This part passes the thrust of a soft air bellows into a fingertip. Its datum lies on the cloth, with x toward the tip and z up. The bellows ends in a 10 mm stub on an axis 11 mm up, with a button 12.4 mm across and 1.8 mm thick centred at x = 4.4 mm; its last fold ends at x = −2.95. A foot already sewn to the cloth offers two springy uprights from x = −0.3 to 5.4 at the cloth, 10.6 mm high and narrower toward the top, with outer faces at y = ±7. Each has a catch 3.5 mm wide, from x = 0.55 to 4.05, that reaches y = ±7.75 with its underside at z = 8.05. The foot's sole, 10 mm wide and 1.6 mm high, runs out behind. A rib on it, 1.4 mm wide with its top at z = 5.9, keeps the stub up from x = −1.4 to 2.8. The bellows pushes with 18.5 N at worst and pulls back with 9.9 N. It must go on by hand after all the sewing, at 150,000 a year.

The thrust acts 11 mm above the cloth, so it tips the cap with 18.5 × 11 = 204 N mm. Small catches shouldn't carry that. The cap is therefore a stiff cup that fits over the uprights with 0.15 mm at each end, and its end walls bear on their edges. The catches only stop it lifting.

Each side has a window, 4.6 mm wide and 5 mm high, with its sill at z = 8. The uprights spring inward as the cap is pressed down, and their catches come out over the sills by about 0.6 mm.

Everything inside is open toward the sole, so the cap drops straight over stub and button. A collar of 10.2 mm bore over the stub's upper half holds the button when it pulls back, and a 1.3 mm front wall takes its push. The cap starts at x = −1.75, clear of the last fold.

It is injection moulded in PA6, which is tough enough for the snap. One core forms the inside, and two slides form the windows.

The model, in CadQuery:

```python
"""Tip cap."""

import math
import cadquery as cq

AXIS_HEIGHT = 11  # bellows axis over the fabric
CLIP_D, CLIP_WIDTH = 17, 6.5
ROOT_D = 10
BUTTON_D = 12.4
CLIP_PLAY = 0.2
SNAP_PLAY = 0.15
CAP_FOOT, CAP_NECK, CAP_COLLAR, CAP_POCKET, CAP_WALL = 18, 1.5, 5, 2.3, 1.3
CAP_WINDOW, CAP_SILL = (4.6, 5), 8  # in each side of the cap; a hook of the tip foot catches on its sill
TIP_SOLE = (14, 1.6)
HOOK_TOP = 10.6


def rib(x, y, start, end, length, width, draft=0.5):
    """A rib or slot that narrows from start to end."""
    return cq.Workplane("XY", origin=(x, y, start)).rect(length, width).extrude(end - start, taper=draft)


def arch(start, length, foot, height, radius):
    """A round crown at that height on a flat foot."""
    reach = math.hypot(foot / 2, height)
    slope = math.atan2(-height, foot / 2) + math.acos(radius / reach)
    shoulder = (radius * math.cos(slope), height + radius * math.sin(slope))
    return (
        cq.Workplane("YZ", origin=(start, 0, 0))
        .moveTo(-shoulder[0], shoulder[1])
        .lineTo(-foot / 2, 0)
        .lineTo(foot / 2, 0)
        .lineTo(*shoulder)
        .threePointArc((0, height + radius), (-shoulder[0], shoulder[1]))
        .close()
        .extrude(length)
    )


CAP_START = CAP_NECK - CLIP_WIDTH / 2
BUTTON_AT = CAP_START + CAP_COLLAR + CAP_POCKET / 2
CAP_END = BUTTON_AT + CAP_POCKET / 2 + CAP_WALL


def cap_hollow():
    """All that is open toward the cap's sole: the room for the tip foot, the way for the bellows' stub, and the button's pocket."""
    pocket = arch(BUTTON_AT - CAP_POCKET / 2, CAP_POCKET, BUTTON_D + 1.2, AXIS_HEIGHT, BUTTON_D / 2 + 0.3)
    return (
        pocket.intersect(rib(BUTTON_AT, 0, 0, AXIS_HEIGHT + BUTTON_D / 2 + 0.5, CAP_POCKET, CAP_FOOT))
        .union(rib((CAP_START + CAP_END) / 2, 0, 0, HOOK_TOP + SNAP_PLAY, CAP_END - CAP_START - 2 * CAP_WALL, TIP_SOLE[0] + 3 * SNAP_PLAY))
        .union(arch(CAP_START, BUTTON_AT - CAP_START, ROOT_D + 3 * CLIP_PLAY, AXIS_HEIGHT, (ROOT_D + CLIP_PLAY) / 2))
    )


def cap_window():
    outline = cq.Sketch().rect(*CAP_WINDOW).vertices().fillet(0.3)
    return (
        cq.Workplane("XZ", origin=((CAP_START + CAP_END) / 2, -ROOT_D / 3, CAP_SILL + CAP_WINDOW[1] / 2))
        .placeSketch(outline)
        .extrude(CAP_FOOT / 2, taper=-0.6)
    )


# A stiff cup that fits over the hooks of the tip foot. Its end walls bear on their edges, so that the catches take none of the bellows' moment
window = cap_window()
cap = (
    arch(CAP_START, CAP_END - CAP_START, CAP_FOOT, AXIS_HEIGHT, CLIP_D / 2)
    .intersect(rib((CAP_START + CAP_END) / 2, 0, 0, AXIS_HEIGHT + CLIP_D, CAP_END - CAP_START, 2 * CAP_FOOT))
    .faces("<X or >X")
    .edges("not <Z")
    .fillet(0.6)
    .cut(cap_hollow())
    .cut(window)
    .cut(window.mirror("XZ"))
)

result = cap
```
